Job: hold a ball bearing in the end of a treadmill roller.

- Roller: steel tube 60 mm outside, bored to 55 mm for the first 13 mm, 54 mm beyond that.
- Bearing: 6202, 35 mm outside, 11 mm wide, with its outer face level with the tube's end. It is put in from outside, and must not move further in.
- A fixed axle passes through, 20 mm thick on the inner side.
- Up to 10 mm of length is free beyond the tube's end.
- 750 N radially at up to 1,600 rpm. The roller must run true, so both fits have to be tight and concentric.
- Four per machine, 120,000 a year.

At 120,000 a year moulding pays, and the load is light: 750 N over 35 x 11 mm is 2 MPa. Glass-filled nylon holds its size well enough for a press fit.

Moulding alone doesn't give the fits, since draft and shrinkage are larger than the interference. So both seats are turned after moulding: 55.09 mm outside for the 55 mm bore, and 34.92 mm inside for the 35 mm bearing.

A flange, 60 mm across and 4 mm thick, stops against the tube's end. At the inner end a lip 3 mm thick reaches 2.5 mm in over the bearing's outer ring, so the bearing is pressed home against it; its 30 mm opening clears the axle. Solid, the ring between the seats would be 10 mm thick and sink as it cools. A groove 12 mm deep, cored from the outside, leaves two walls of about 3 mm. A 1 mm chamfer leads the housing into the tube.

The part in CadQuery (millimetres):

```python
"""Bearing housing."""

import cadquery as cq

ROLLER = (60, 3)
BEARING = (15, 35, 11)

ROLLER_BORE = 55
HOUSING_FLANGE, HOUSING_SEATS = 4, (ROLLER_BORE / 2 + 0.045, BEARING[1] / 2 - 0.04)  # radii in the tube and round the bearing

(seat, bore), width = HOUSING_SEATS, BEARING[2]

profile = [
    (bore, -HOUSING_FLANGE),
    (bore + 3, -HOUSING_FLANGE),
    (bore + 3.2, width - 3),
    (seat - 3.2, width - 3),
    (seat - 3, -HOUSING_FLANGE),
    (ROLLER[0] / 2 - 0.1, -HOUSING_FLANGE),
    (ROLLER[0] / 2, 0),
    (seat, 0),
    (seat, width - 1),
    (seat - 1, width),
    (bore + 3, width),
    (bore + 2.8, width + 3),
    (bore - 2.5, width + 3),
    (bore - 2.5, width),
    (bore, width),
]

result = cq.Workplane("XZ").polyline(profile).close().revolve(360, (0, 0, 0), (0, 1, 0))
```
